Design the bottom panel of an electrical cabinet that holds mains switchgear giving off about 40 W. It fills a frame of four 35 mm rails, 345 mm apart from front to rear and 386 mm from left to right, and lies flush with their tops. An 8 mm T-slot runs along the middle of each rail's inner face, 17.5 mm below the top. A fan blows filtered air in higher up, and that air has to leave through this panel with no more than 10 K of warming. No opening may admit a rod of 5 mm. Nothing stands on it. The yearly need is 40.

The air sets the openings. To carry off 40 W at 10 K takes 40/(1.2 × 1,000 × 10) = 3.3 litres a second. Twelve slots of 60 × 4 mm give 28 cm², so the air leaves at about 1.2 m/s, which a small fan can manage. At 4 mm wide they keep out the 5 mm rod.

The panel is 1.5 mm 5052 sheet, laser-cut, folded and powder coated; the slots come with the same cut. All four edges fold to 26 mm flanges, which stiffen the sheet and reach down past the rail slots. Two 5.5 mm holes in each of the front and rear flanges take M5 screws at slot height, so no screw shows on the face.

The tray measures 344.4 × 385 mm. That leaves 0.3 mm at each screwed side, which the screws pull shut, and 0.5 mm at the others. Relieved corners let the four bends be made without tearing.

The model, in CadQuery:

```python
"""Cabinet floor, drawn upside down: its top face lies on z = 0 and the flanges rise from it. x runs from front to rear, y from left to right."""

import cadquery as cq

LENGTH, DEPTH = 1600, 415
PROFILE = 35
HALF = PROFILE / 2
PITCH = 286  # from station to station
POSTS_X = [HALF] + [LENGTH - HALF - k * PITCH for k in (4, 3, 2, 1, 0)]
CROSS_L = DEPTH - 2 * PROFILE
CABINET_L = POSTS_X[1] - POSTS_X[0] - PROFILE
PANEL_T = 1.5
FLANGE, RELIEF, FLANGE_HOLE, FLANGE_INSET = 26, 0.5, 5.5, 60
SIDE_PLAY, END_PLAY = 0.6, 1  # the screws spring each screwed flange across 0.3; drawn unsprung
LOUVRE = (60, 4, 10)  # length, width and pitch of the air slots in floor and rear covers


def channel(width, length, t, flange):
    """A sheet with both edges folded up at a radius of one thickness."""
    inside = (
        cq.Workplane("XY", origin=(0, 0, t))
        .box(width - 2 * t, length, flange, centered=(True, True, False))
        .edges("|Y and <Z")
        .fillet(t)
    )
    return (
        cq.Workplane("XY")
        .box(width, length, flange, centered=(True, True, False))
        .edges("|Y and <Z")
        .fillet(2 * t)
        .cut(inside)
    )


between, across, t = CROSS_L, CABINET_L, PANEL_T
w, h, notch = between - SIDE_PLAY, across - END_PLAY, 2 * t + RELIEF

side_flanges = channel(w, h - 2 * notch, t, FLANGE)
end_flanges = channel(h, w - 2 * notch, t, FLANGE).rotate((0, 0, 0), (0, 0, 1), 90)

flange_holes = (
    cq.Workplane("YZ")
    .pushPoints([(side * (across / 2 - FLANGE_INSET), HALF) for side in (-1, 1)])
    .circle(FLANGE_HOLE / 2)
    .extrude(between / 2 + 1, both=True)
)

length, width, pitch = LOUVRE
louvres = (
    cq.Workplane("XY")
    .rarray(length + pitch, pitch, 2, 6)
    .slot2D(length, width)
    .extrude(t)
)

result = side_flanges.union(end_flanges).cut(flange_holes).cut(louvres)
```
